We need the pinion that drives the first axis of a large robot arm; 300 a year. All distances run from the motor's flange along its shaft.

The motor shaft is 35 mm across and ends at 58 mm. Its 10 mm wide key lies between 14 and 50 mm, with its top 20.5 mm from the axis, and the shaft's end has an M8 thread. The pinion turns a gear of module 2.5 with 108 teeth, 157.5 mm to the side, whose teeth lie between 127 and 152 mm. A 61911 ball bearing (55 x 80 x 13) stands in the housing from 80 to 93 mm and is there to support the pinion. It has to be fitted from the toothed end. Beyond it the way is 72 mm wide as far as 128 mm. From there the housing's wall stands 30.5 mm from the pinion's axis on the side away from the gear, and a reducer closes the way at 160 mm.

Peak torque is 42 Nm in both directions, at up to 3,900 rpm.

The centre distance leaves 18 teeth: 2.5 x (18 + 108) / 2 = 157.5. They are 29 mm wide, so they overlap the gear by 2 mm at each side. Their tips measure 50 mm, and the bearing slides over them to its 55 mm seat and a 60 mm shoulder.

At 42 Nm the teeth push with about 2.0 kN, and the bearing takes this close to the mesh instead of leaving it all to the motor's shaft. The neck between seat and teeth is 36 mm thick. That is below the tooth roots at 38.75 mm, so the hob runs out freely, and bending there stays near 20 MPa.

I turn it from 16MnCr5, cut the keyway, hob the teeth, case-harden it and grind the bore and the bearing seat. The keyway ends in a 43 mm relief, where its cutter runs out. An M8 screw goes through the middle into the shaft, with its head sunk in a 15 mm bore at the toothed end.

The model, in CadQuery:

```python
"""J1 pinion."""

import math
import cadquery as cq

TIGHT = 0.01
BACKLASH = 0.1
KEY_GAP = 0.3
EDGE = 0.2
B61911 = (55, 80, 13)
MAIN_SHAFT = 35
MAIN_SHAFT_END = 58
MAIN_KEY, MAIN_KEY_TOP = 10, 20.5
PINION_BEARING = 80
PINION_NECK = PINION_BEARING + B61911[2] + 1
START, RECESS = 10, 52
MODULE, TEETH = 2.5, 18
GEAR_START, GEAR_END = 125, 154
RADIUS = MODULE * TEETH / 2
TIP = MODULE * (TEETH + 2)
SEAT = B61911[0] + TIGHT


def polar(radius, angle):
    return radius * math.cos(math.radians(angle)), radius * math.sin(math.radians(angle))


def half_tooth(module, teeth, radius):
    """Half the angle, in degrees, that an involute tooth of 20 degrees spans at that radius."""
    involute = lambda a: math.tan(a) - a
    pitch, pressure = module * teeth / 2, math.radians(20)
    at_radius = math.acos(min(1, pitch * math.cos(pressure) / radius))
    return math.degrees((math.pi * module / 2 - BACKLASH) / 2 / pitch + involute(pressure) - involute(at_radius))


# Points (diameter, z) along the outside and the inside, with the edges broken
outside = [
    (52 - 2 * EDGE, START), (52, START + EDGE),
    (52, PINION_BEARING - 6),
    (60 - 2 * EDGE, PINION_BEARING - 6), (60, PINION_BEARING - 6 + EDGE),
    (60, PINION_BEARING - EDGE), (60 - 2 * EDGE, PINION_BEARING),
    (SEAT, PINION_BEARING),
    (SEAT, PINION_NECK - EDGE), (SEAT - 2 * EDGE, PINION_NECK),
    (36, PINION_NECK), (36, GEAR_START),
    (TIP, GEAR_START),
    (TIP, GEAR_END - EDGE), (TIP - 2 * EDGE, GEAR_END),
]
inside = [
    (MAIN_SHAFT + 2 * EDGE, START), (MAIN_SHAFT, START + EDGE),
    (MAIN_SHAFT, RECESS), (43, RECESS), (43, MAIN_SHAFT_END),
    (9 + 2 * EDGE, MAIN_SHAFT_END), (9, MAIN_SHAFT_END + EDGE),
    (9, 122 - EDGE), (9 + 2 * EDGE, 122),
    (15, 122),
    (15, GEAR_END - EDGE), (15 + 2 * EDGE, GEAR_END),
]
blank = (
    cq.Workplane("XZ")
    .polyline([(d / 2, z) for d, z in outside + inside[::-1]])
    .close()
    .revolve(360, (0, 0), (0, 1))
)

keyway = cq.Workplane("XY", origin=(0, 0, START)).box(
    MAIN_KEY_TOP + KEY_GAP, MAIN_KEY, RECESS - START, centered=(False, True, False)
)

# The flanks stay as hobbed and case-hardened, for want of a gear grinder
radii = [RADIUS + MODULE * k for k in (-1.25, -0.9, -0.5, 0, 0.5, 1.1)]
flank = [(r, half_tooth(MODULE, TEETH, r)) for r in radii]

gaps = (
    cq.Workplane("XY", origin=(0, 0, GEAR_START))
    .circle(TIP / 2 + 2)
    .moveTo(*polar(flank[0][0], -flank[0][1]))
)
for k in range(TEETH):
    rise, fall = ([polar(r, 360 * k / TEETH + way * a) for r, a in flank] for way in (-1, 1))
    if k > 0:
        gaps = gaps.lineTo(*rise[0])
    gaps = (
        gaps.spline(rise[1:], includeCurrent=True)
        .lineTo(*fall[-1])
        .spline(fall[-2::-1], includeCurrent=True)
    )
gaps = gaps.close().extrude(GEAR_END - GEAR_START)

result = blank.cut(keyway).cut(gaps)
```
